- Carries the winding of a 24 V valve solenoid: 1,300 turns of 0.375 mm wire, wound at about 60% copper.
- Datum: the coil's axis and the inner face of the front yoke disc. The rear disc's inner face is at 39.4 mm.
- A 20 mm steel tube passes through and must slide out freely.
- The yoke shell has a 38.2 mm bore and is 2 mm thick. Its seam is open by 28° along the top. Potting compound must flow between winding and shell.
- Two contact blades end in tangs 0.8 mm thick, 2.48 mm high and 4.5 mm long. They lie 24 mm above the axis and 9 mm to each side, parallel to it, and must be held firmly for soldering. They point forward: their shoulders lie 1.95 mm behind the front disc's inner face, their tips 2.55 mm in front of it.
- Both wire ends must reach the blades without crossing the layers.
- It bears winding tension, soldering heat and hot overmoulding, then up to 130 °C.
- 40,000 a year.

Copper needs the room, so the plastic is thin. The barrel is 22.4 mm outside, with a wall of 0.9 to 1.1 mm. Between the flanges lie 36 × 6.6 mm, or 238 mm². The wire's 1,300 × 0.110 = 144 mm² fills 60% of that. The 35.8 mm flanges leave 1.2 mm to the shell for the compound.

The front flange is 2.2 mm thick at the barrel, the rear one 1.2 mm. The extra millimetre holds two slots, 1 mm deep. One brings the wire's start up behind the layers, the other takes its finish.

An 8 mm stalk rises through the yoke's open seam to a head outside the shell. There two posts hold the wire's ends, and two pockets grip the tangs: their slots are 2.4 mm high, so the 2.48 mm tangs press in.

It is injection moulded in flame-retardant PBT with 30% glass, which stays stiff under winding and heat. The bore tapers from 20.2 mm at the middle to 20.5 mm at both ends, so each mould half draws its own core.

The model, in build123d:

```python
"""Bobbin. z = 0 is the front flange's face; its head rises along y through the yoke's open seam."""

from math import radians, tan
from build123d import *

DRAFT = 0.5
SLOPE = tan(radians(DRAFT))
COIL_L = 53
COIL_BORE = 20.2
SKIN = 2.8
DISC_T = 4
BOBBIN_X = SKIN + DISC_T
BOBBIN_L = COIL_L - 2 * BOBBIN_X
BARREL_D, FLANGE_D, FRONT_T, REAR_T, FLANGE_R = 22.4, 35.8, 2.2, 1.2, 0.5
STALK_W, HEAD_Z, HEAD_H, POST_W, POST_PITCH = 8, 21.3, 2, 1.6, 10  # the bobbin's head and its two tie-off posts
HOLDER, HOLDER_L, HOLDER_SLOT = (3, 5), 4.5, 2.4  # its pockets for the power blades
TANG_Z = 24
WINDING_D = 35.6
LEAD_W, LEAD_PITCH, LEAD_LAP = 1, 4, 3
BLADE_T = 0.8
BLADE_R = 9
ABOVE = (Align.CENTER, Align.MIN)
CUT = Mode.SUBTRACT


def winding_room(d):
    """The room between the bobbin's flanges, out to d; their inner faces have draft."""
    lean, rear = (d - BARREL_D) * SLOPE, BOBBIN_L - REAR_T
    with BuildPart() as room:
        with BuildSketch(Plane.XZ) as section:
            Polygon((BARREL_D / 2, FRONT_T), (d / 2, FRONT_T - lean), (d / 2, rear + lean), (BARREL_D / 2, rear), align=None)
            fillet(section.vertices().group_by(Axis.X)[0], FLANGE_R)
        revolve(axis=Axis.Z)
    return room.part


def lead_slots(top):
    """Slots in the front flange: the wire's start comes up from the barrel behind the layers, its finish from the last layer."""
    with BuildPart() as slots:
        with BuildSketch(Plane.XY.offset(FRONT_T)):
            for x, foot in ((-LEAD_PITCH / 2, BARREL_D / 2), (LEAD_PITCH / 2, WINDING_D / 2 - LEAD_LAP)):
                with Locations((x, foot)):
                    Rectangle(LEAD_W, top - foot, align=ABOVE)
        extrude(amount=-LEAD_W)
    return slots.part


bore = COIL_BORE / 2
mouth = bore + BOBBIN_L / 2 * SLOPE
with BuildPart() as bobbin:
    with BuildSketch(Plane.XZ):
        Polygon((mouth, 0), (FLANGE_D / 2, 0), (FLANGE_D / 2, BOBBIN_L), (mouth, BOBBIN_L), (bore, BOBBIN_L / 2), align=None)
    revolve(axis=Axis.Z)
    with BuildSketch():
        with Locations((0, BARREL_D / 2)):
            Rectangle(STALK_W, HEAD_Z - BARREL_D / 2, align=ABOVE)
        with Locations((0, HEAD_Z)):
            Rectangle(2 * BLADE_R - HOLDER[0] / 2, HEAD_H, align=ABOVE)
            with GridLocations(POST_PITCH, 0, 2, 1):
                Rectangle(POST_W, HOLDER[1], align=ABOVE)
    extrude(amount=FRONT_T)
    with BuildSketch(Plane.XY.offset(FRONT_T)):
        with Locations((0, TANG_Z)), GridLocations(2 * BLADE_R, 0, 2, 1):
            Rectangle(*HOLDER)
    extrude(amount=-HOLDER_L, taper=DRAFT)
    with Locations((0, TANG_Z)), GridLocations(2 * BLADE_R, 0, 2, 1):
        Box(BLADE_T, HOLDER_SLOT, 2 * HOLDER_L, mode=CUT)
    add([winding_room(2 * FLANGE_D), lead_slots(TANG_Z)], mode=CUT)

result = bobbin.part
```
